Two chassis walls of a small jumping rover stand 90 mm apart, measured between their inner faces. We need a tie that keeps them at that distance. Three are used in each rover, 15 a year, all alike.

Each wall is 3 mm thick and has a countersunk 2.7 mm hole for an M2.5 x 8 screw on the tie's axis. One of the three ties passes through a 5 mm hole in the gear case and must not touch it.

When the rover lands on one wheel, a tie is pressed or pulled with 750 N. Every gram counts.

Buckling sets the diameter. A 4 mm tube of 7075 with a 2 mm bore, 90 mm long and taken as pinned, buckles at π²EI/L² = 1,020 N, against the 750 N of a landing. With the same bore, a 3.5 mm tube would buckle at 570 N. In the 5 mm hole the tie keeps 0.5 mm of air all round.

Drawn tube already has the right section, so the lathe only faces it to 90 mm and breaks the edges. Both ends are drilled and tapped M2.5, 6 mm deep; the screw reaches 5 mm in. The tube is thinnest at the thread, where 750 N on 7.7 mm² gives 98 MPa.

The part in FreeCAD (millimetres):

```python
"""Cross tie."""

import FreeCAD as App
import Part
from FreeCAD import Vector

WALL_T = 3
WALL_OUT_X = 48
WALL_X = WALL_OUT_X - WALL_T
TIE_D = 4
TIE_BORE = 2
TIE_THREAD = 6


def bore(piece, d, low, high):
    """Cuts a round hole about z in the piece."""
    return piece.cut(Part.makeCylinder(d / 2, high - low, Vector(0, 0, low)))


tie = Part.makeCylinder(TIE_D / 2, 2 * WALL_X, Vector(0, 0, -WALL_X))
tie = tie.makeChamfer(0.1, [e for e in tie.Edges if isinstance(e.Curve, Part.Circle)])
tie = bore(tie, TIE_BORE, -WALL_X, WALL_X)
for d, depth in ((2.5, TIE_THREAD), (2.05, TIE_THREAD + 1.5)):
    tie = bore(tie, d, -WALL_X, depth - WALL_X)
    tie = bore(tie, d, WALL_X - depth, WALL_X)

result = tie
Part.show(result)
```
